- Lags the rear of a frame-shaped water vessel and leads the air of two fans to the grille in the cover.
- Measured from the joint with the front half, the centre line and the sump's floor.
- The vessel is 220 x 310, starts 16 up and reaches 25 back. Its window is 132 x 252, centred 174 up; the fans go in through it from the rear and blow through 120 x 240 of it.
- Four necks rise on the joint plane: two at ±35.5, 30.6 mm thick where they pass the foam, and two at ±87.5, which widen there to 33.25 mm.
- The cover's inner face is 50 back at the centre, 59 up. It leans inward by 1.8° and is bowed to about R900. At the foam's top, 332 up, it is 247 wide, with rear corners of about R26.
- A foam strip 10 wide and 8 thick, squeezed by a third, closes this gap above and beside the air's way. Below, the base's wall is 44 back; its rim stands inside the cover up to 72 up, about 47 back, and the strip starts above it.
- The sump is 249 wide, with rear corners of about R28.
- Cold water, damp air. 4,000 a year.

Two jobs meet here: lagging, and a seat for the air seal. Moulded bead foam can do both in one piece, because a curved face costs nothing once it is in the mould.

The back wall is 7 mm, and the lining of the air's way just over 5 mm, about the least that beads fill well.

Round the air's way a land rises from the back. It follows the cover's bow and lean at a distance of 5.4 mm, so the 8 mm strip is squeezed by a third everywhere. A flat back would leave the strip loose at the bottom, where the leaning cover is furthest away. Below the cover the land follows the base's wall, 0.8 mm away.

The two upright rear corners are rounded to R14. Left square, they would hit the sump's rounded corners by 3 to 4 mm, and the cover's by 4 to 5 mm at the top. R17 would leave only 4.1 mm of foam at the vessel's square rear edges, less than beads fill well. R14 leaves 5.3 mm, and still clears the sump by 2 mm and the cover by just under 1 mm. The opening, 121 x 241, widens slightly to the rear for the mould.

CAD program (build123d, mm):

```python
"""Rear insulation. The joint is at y = 163 and the sump's floor at z = 6; y points to the rear."""

import math
from build123d import *

SIDES = (-1, 1)
UP = (Align.CENTER, Align.CENTER, Align.MIN)
WALL, DRAFT = 3, 1
WIDTH = 270
DEPTH = 432
SKIRT_Z = 64
LEAN = 1.8
BOW_R = 900
CORNER_R = 38
FOOT_H = 3
TRAY_IN = 6
PORT_X = 35.5
PORT_Y = 163
G1 = 33.25
VESSEL_W = 220
VESSEL_LOW = 22
VESSEL_TOP = 332
VESSEL_REAR = 188
COLUMN_X = 87.5
FOAM_W = 238
FOAM_REAR = 195
FOAM_TOP = 338
FAN = 120
FANS_Z = 180
RELIEF_W = 14
RELIEF_H = 1.5
SEAL_GAP = 5.4


def upright(y):
    """The plane across the product at y: sketches are in x and z, and extrude toward the front."""
    return Plane.XZ.offset(-y)


def plan(inset):
    """The outline of cover and base, bowed at both ends."""
    with BuildSketch() as outline:
        Rectangle(WIDTH - 2 * inset, DEPTH + 10)
        for s in SIDES:
            with Locations((0, s * (DEPTH / 2 - BOW_R))):
                Circle(BOW_R - inset, mode=Mode.INTERSECT)
        fillet(outline.vertices(), CORNER_R - inset)
    return outline.sketch


def slab(inset, z, height, draft):
    """The plan from z over a height, drawn in by the draft."""
    with BuildPart() as body:
        for rise in (0, height):
            with BuildSketch(Plane.XY.offset(z + rise)):
                add(plan(inset + abs(rise) * math.tan(math.radians(draft))))
        loft(ruled=True)
    return body.part


def vessel_outline(grow):
    with BuildSketch() as outline:
        with Locations((0, (VESSEL_LOW + VESSEL_TOP) / 2)):
            RectangleRounded(VESSEL_W + 2 * grow, VESSEL_TOP - VESSEL_LOW + 2 * grow, 5.5 + grow)
        with Locations((0, FANS_Z)):
            RectangleRounded(FAN + 12 - 2 * grow, 2 * FAN + 12 - 2 * grow, 8 - grow, mode=Mode.SUBTRACT)
    return outline.sketch


def neck_beds():
    with BuildPart() as beds, Locations(*[(s * x, PORT_Y, VESSEL_TOP - 1) for s in SIDES for x in (PORT_X, COLUMN_X)]):
        Cylinder(G1 / 2 + 0.2, 10, align=UP)
    return beds.part


def seal_land():
    """Follows the bow of the cover, and below it that of the base."""
    with BuildPart() as land:
        add([slab(WALL + SEAL_GAP, SKIRT_Z + 1, 270, LEAN), slab(TRAY_IN + WALL + 0.8, SKIRT_Z + 1, -25, 1.5)])
        with BuildSketch(upright(FOAM_REAR - 2)), Locations((0, FANS_Z)):
            RectangleRounded(FAN + 27, 2 * FAN + 27, 6)
        extrude(amount=-20, taper=3, mode=Mode.INTERSECT)
    return land.part


face_y = FOAM_REAR
vessel_y = VESSEL_REAR

with BuildPart() as shell:
    with BuildSketch(upright(PORT_Y)):
        with Locations((0, FOOT_H + WALL)):
            Rectangle(FOAM_W, FOAM_TOP - FOOT_H - WALL, align=(Align.CENTER, Align.MIN))
    extrude(amount=PORT_Y - face_y, taper=DRAFT)
    if face_y > PORT_Y:
        fillet(shell.edges().group_by(Axis.Y)[-1].sort_by(SortBy.LENGTH)[-2:], 14)  # more would thin the foam at the vessel's edges
        add(seal_land())
    with BuildSketch(upright(PORT_Y)):
        add(vessel_outline(0.1))
        with Locations((0, VESSEL_LOW)):  # clears the gate marks of vessel and lid
            RectangleRounded(RELIEF_W, 2 * RELIEF_H, 1)
    extrude(amount=PORT_Y - vessel_y, taper=0.6, mode=Mode.SUBTRACT)
    with BuildSketch(upright(PORT_Y)), Locations((0, FANS_Z)):
        RectangleRounded(FAN + 1, 2 * FAN + 1, 3)
    extrude(amount=math.copysign(50, PORT_Y - face_y), taper=-0.6, mode=Mode.SUBTRACT)
    add(neck_beds(), mode=Mode.SUBTRACT)

result = shell.part
```
